- Purpose: carries a robot's drive wheel in its bearing and joins it to the gearbox shaft.
- Datum: the bearing's gearbox-side face, with distances running outwards.
- Bearing 3207, 35 x 72 x 27 mm, from 0 to 27. A circlip for a 35 mm shaft holds it on the gearbox side.
- Lip seal for a 45 mm shaft, from 29 to 36. The fixed housing ends at 36.
- Gearbox shaft: 22 mm, ending at 54, with a key 6 mm wide and 56 long that ends at 52 and stands 2.5 mm proud.
- Wheel: inner face at 52, bore 40, web 9 thick, six M8 screws on a 64 mm circle. It must come off without disturbing the bearing.
- Inboard of the bearing the housing's bore is 64.
- Loads: 3.3 kN on the wheel, whose middle is at 40, and 120 N m peak torque.
- 400 a year, for dry floors.

Every surface but the keyway and screw holes is round, so the hub is turned from C45 bar. The bore is reamed, the keyway broached, and the bearing seat and the seal's land are ground last.

The steps follow the neighbours outwards. A 35 mm seat carries the bearing, and the 45 mm land behind it is both the bearing's shoulder and the seal's track. An 82 mm flange, 10 mm thick, takes six M8 threads. A 40 mm spigot, 7 mm long, centres the wheel, which unscrews while the bearing stays put.

The bore runs the full 66 mm, so the whole key works. At peak torque its flank bears 120,000 / 11 / (2.5 x 50) = 87 MPa, counting only the straight length.

The thinnest wall, 2.4 mm, lies between the keyway's corners and the circlip groove. The groove is at the inner end, where little of the torque has yet entered the hub.

The land's edge beside the bearing is a smooth 30 degree taper from 42 to 45 mm, 2.6 mm long, polished where it meets the land. The seal's lip slides on over it, and a plain 0.5 mm chamfer would start at 44 mm, too large to spread the lip without cutting or folding it. The taper still leaves the bearing a 42 mm shoulder. It ends at 29.6, only 0.6 mm inside the seal and short of where the lip runs.

The model, in CadQuery:

```python
"""Wheel hub. z runs outwards along the axle; the bearing's gearbox-side face, the brief's datum, is at z = 20."""

import cadquery as cq

WHEEL_CIRCLE = 64
SHAFT_D = 22
KEY = 6
KEYWAY_TO = 13.8
BEARING_AT = 20
BEARING_W = 27
HUB_FACE = 72
HUB = [(35.01, 13, BEARING_AT + BEARING_W), (45, BEARING_AT + BEARING_W, 62), (82, 62, HUB_FACE), (39.95, HUB_FACE, 79)], [(SHAFT_D, 13, 79)]
HUB_GROOVES = [(33, BEARING_AT - 1.6, BEARING_AT)]  # DIN 471 35
SHOULDER = BEARING_AT + BEARING_W
LIP_TAPER = [(21, SHOULDER), (24, SHOULDER + 5.2), (24, SHOULDER)]  # (radius, z) of the cut that tapers the land's edge from 42 to 45, at 30 degrees, for the seal's lip


def contour(steps, way, lead=0.5):
    """(radius, z) along turned steps, with a lead-in on each edge that stands out. way: 1 outside, -1 in a bore."""
    points = []
    for k, (d, z0, z1) in enumerate(steps):
        r = d / 2
        points += [(r - way * lead, z0), (r, z0 + lead)] if k == 0 or way * (d - steps[k - 1][0]) > 0 else [(r, z0)]
        points += [(r, z1 - lead), (r - way * lead, z1)] if k == len(steps) - 1 or way * (d - steps[k + 1][0]) > 0 else [(r, z1)]
    return points


def turned(points):
    return cq.Workplane("XZ").polyline(points).close().revolve(360, (0, 0), (0, 1))


outer, bore = HUB
hub = turned(contour(outer, 1) + contour(bore, -1)[::-1])
for d, z0, z1 in HUB_GROOVES:
    hub = hub.cut(cq.Workplane("XY", origin=(0, 0, z0)).circle(d).circle(d / 2).extrude(z1 - z0))
hub = hub.cut(turned(LIP_TAPER))
hub = hub.cut(cq.Workplane("XY").box(KEYWAY_TO, KEY, 100, centered=(False, True, False)))  # DIN 6885 keyway

result = (
    hub.copyWorkplane(cq.Workplane("XY", origin=(0, 0, HUB_FACE)))
    .polarArray(WHEEL_CIRCLE / 2, 0, 360, 6)
    .hole(8)
)
```
